Six clips hold and feed three 60 A cartridge fuses in a switch: 18,000 a year.

Datum: the clip's screw axis and seat.
- Ferrule 27.0 mm in diameter, its axis 23 mm above the seat. The fuse is pushed in and pulled out square to the seat, many times.
- Upper and lower clips are identical, turned end for end, with screws 127 mm apart. The fuse is 139.7 mm long and must be centred with 1 to 2 mm of play in all.
- M5 screw with an 11 mm washer. On the lower clips a terminal lug with a tang 12 mm wide lies on the clip's floor and leaves past the fuse's end.
- Poles are 41.3 mm apart, with 3 mm barriers between.
- 60 A continuous, warm; contact pressure must last.
- A spring of 1.6 mm steel wire is sprung onto each clip from the front, over the lips, and its bow lies past the fuse's end. Its two tips squeeze the neck from outside.

The clip must be a conductor and a spring at once. Its neck is 23 mm wide, so a 27 mm ferrule spreads each leg by 2 mm. Taken as a straight leg 27 mm long and 1.2 mm thick, that is a stress of about 620 MPa. Spring brass would take a set; mill-hardened beryllium copper does not, and needs no heat treatment after forming. It is tinned.

Contact pressure comes from seats formed closer than the ferrule is wide. Free seats 26.9 mm apart would hardly be spread by a ferrule that is home: each leg would press with 2 or 3 N, the wire spring would add about 2 N, and the tolerance of the bends could take up the legs' share. So the free seats stand 26 mm apart, with the neck kept at 23 mm. The ferrule holds each leg 0.5 mm open; at about 40 N/mm, the floor's give included, that is 20 N a side. Taken as the same straight leg, it is a stress of about 155 MPa, low enough for beryllium copper to keep its pressure when warm.

Bends are at least 2.4 mm inside, twice the thickness, as hard strip requires. The lips flare to guide the fuse in.

A 2 mm slit divides each seat, so four fingers settle on the ferrule. The two legs still offer 40 mm². The floor, slotted for the end stops, offers 31 mm²: 1.9 A/mm² at most.

Two tongues cut from the floor stand up as end stops, 7.1 mm from the screw. That leaves 141.2 mm between rows, 1.5 mm of play. They sit just outside the lug's tang. At 18,000 a year, a stamping tool pays.

The model, in build123d:

```python
"""Fuse clip."""

from build123d import *

FERRULE = 27
UPPER_Z = 230.5
LOWER_Z = 103.5
CLIP_T = 1.2
CLIP_L = 19
FUSE_H = 23
FUSE_ROOM = 141.2  # between the clips' end stops
CUT = Mode.SUBTRACT


def outline(points, r=0):
    """A polygon with rounded corners, run counterclockwise."""
    points = [Vector(p) for p in points]
    if sum(a.cross(b).Z for a, b in zip(points, points[1:] + points[:1])) < 0:
        points.reverse()
    face = Face(Wire.make_polygon(points))
    return face.fillet_2d(r, face.vertices()) if r else face


def rect(x0, x1, y0, y1, r=0):
    return outline([(x0, y0), (x1, y0), (x1, y1), (x0, y1)], r)


def disc(at, d):
    return Face(Wire.make_circle(d / 2, Plane(Vector(at))))


def sector(r, start, end):
    with BuildSketch() as s:
        with BuildLine():
            arc = CenterArc((0, 0), r, start, end - start)
            Polyline(arc @ 1, (0, 0), arc @ 0)
        make_face()
    return s.face()


def pad(face, z0, z1, draft=0, mode=Mode.ADD):
    """Extrudes a face from z0 to z1, narrowing by the draft."""
    face = face.moved(Pos(0, 0, z0))
    return extrude(face if z1 > z0 else -face, abs(z1 - z0), taper=draft, mode=mode)


def holes(places, d, z0=-10, z1=10):
    for place in places:
        pad(disc(place, d), z0, z1, mode=CUT)


def flange(start, end, t, *run):
    """Carries a sheet on from an edge (the sheet lies to its left) by lengths and (angle, inside radius) bends."""
    start, end = Vector(start), Vector(end)
    plane = Plane((start + end) / 2 + (0, 0, t / 2), end - start, (end - start).cross(Vector(0, 0, 1)))
    for step in run:
        section = Face.make_rect((end - start).length, t, plane)
        if isinstance(step, tuple):
            angle, side = abs(step[0]), 1 if step[0] > 0 else -1
            axis = Axis(plane.origin + plane.y_dir * side * (step[1] + t / 2), plane.x_dir * -side)
            revolve(section, axis, angle)
            spin = Axis((0, 0, 0), axis.direction)
            plane = Plane(axis.position + (plane.origin - axis.position).rotate(spin, angle), plane.x_dir, plane.z_dir.rotate(spin, angle))
        else:
            extrude(section, step, plane.z_dir)
            plane = plane.offset(step)


floor, r, half = 10.5, 2 * CLIP_T, CLIP_L / 2
stop = (FUSE_ROOM - UPPER_Z + LOWER_Z) / 2 - 1.5 * r
with BuildPart() as p:  # the fuse lies along y and ends toward +y
    pad(rect(-floor, floor, -half, half), 0, CLIP_T)
    for side in (-1, 1):
        flange((side * floor, -side * half), (side * floor, side * half), CLIP_T, (108, r), 8.3, (-48, r), 1.3, (45, FERRULE / 2), 3.8, (-48, r), 3)  # the free seats stand 26 apart, so the ferrule holds them open
        pad(rect(side * 4.5, side * (floor - 0.2), stop, half), 0, CLIP_T, mode=CUT)  # end stops beside the lug's tang
        flange((side * 7.4 + 1.2, stop), (side * 7.4 - 1.2, stop), CLIP_T, (90, 1.5 * r), 11)
    with BuildSketch(Plane.XZ):  # a slit in each seat
        with Locations((0, FUSE_H)):
            add([sector(FERRULE / 2 + 2, a - 23, a + 23) for a in (-3, 183)])
    extrude(amount=-2, mode=CUT)
    holes([(0, 0)], 5.5)

result = p.part
```
